- This plate joins four heater strips into one sprung unit beneath a 96-well plate, in a machine that extracts DNA. Each strip is heated on its own, and heat should stay in the strips.
- Datum: the centre of the well plate, with x along its length.
- Strips: aluminium, 7.5 mm wide and 74 mm long, centred at x ±4.5 and ±49.5. Each has two M3 threads in its underside, at y ±18. Leads leave at the rear ends.
- Pillars at x ±27, y ±22: 5.8 mm guides between an 8 mm shoulder below and a 9 mm washer above, 6.5 mm apart. The unit needs 2.5 mm of vertical travel and 0.6 mm sideways each way, so that the strips find the wells.
- Springs round the pillars, 8.6 mm inside and 10 mm outside, push up with 2.6 N each.
- Strips reach 105 °C, their heaters 120 °C.
- 600 a year are needed.

Four strips with separate heat control shouldn't be tied together by metal. An aluminium plate would carry heat from strip to strip and into the pillars. G10 glass-epoxy laminate insulates and stays stiff at these temperatures. It is milled from sheet.

- **Thickness:** 6.5 mm between the stops less 2.5 mm of travel leaves 4 mm. Strength doesn't decide it: an outer strip's 2.6 N acts 22.5 mm from the springs, and 58 N mm over (60 - 14) x 4² / 6 = 123 mm³ is 0.5 MPa.
- **Pillar holes:** 7 mm on 5.8 mm guides gives the 0.6 mm of float. The springs, 8.6 mm inside, still bear on solid laminate when the plate has shifted.
- **Strip holes:** eight of 3.4 mm, for M3 screws from below.
- **Outline:** 112 x 60 mm with 4 mm corners. It reaches 2.75 mm past the outer strips, while the strips stand out 7 mm at each end, clear for the leads.

The part in FreeCAD (millimetres):

```python
"""Carrier."""

import FreeCAD as App
import Part
from FreeCAD import Vector


def grid(dx, dy, x=0, y=0):
    return [(x + i * dx / 2, y + j * dy / 2) for i in (-1, 1) for j in (-1, 1)]


def row(count, pitch, middle=0):
    return [middle + (k - (count - 1) / 2) * pitch for k in range(count)]


CLEAR = {3: 3.4, 4: 4.5, 5: 5.5}
PITCH = 9
WELL_X = row(12, PITCH)
HEATED = [WELL_X[k] for k in (0, 5, 6, 11)]  # lysis and elution columns
HEATER_SCREWS = row(2, 36)
CARRIER_T = 4
CARRIER_POSTS = grid(54, 44)


def bore(shape, points, d, depth):
    return shape.cut([Part.makeCylinder(d / 2, depth, Vector(x, y, 0)) for x, y in points])


carrier = Part.makeBox(112, 60, CARRIER_T, Vector(-56, -30, 0))
corners = [e for e in carrier.Edges if abs(e.CenterOfMass.z - CARRIER_T / 2) < 1e-6]
carrier = carrier.makeFillet(4, corners)
carrier = bore(carrier, CARRIER_POSTS, 7, CARRIER_T)  # wide on the pillars, so that the strips centre on the wells
carrier = bore(carrier, [(x, y) for x in HEATED for y in HEATER_SCREWS], CLEAR[3], CARRIER_T)

result = carrier
Part.show(result)
```
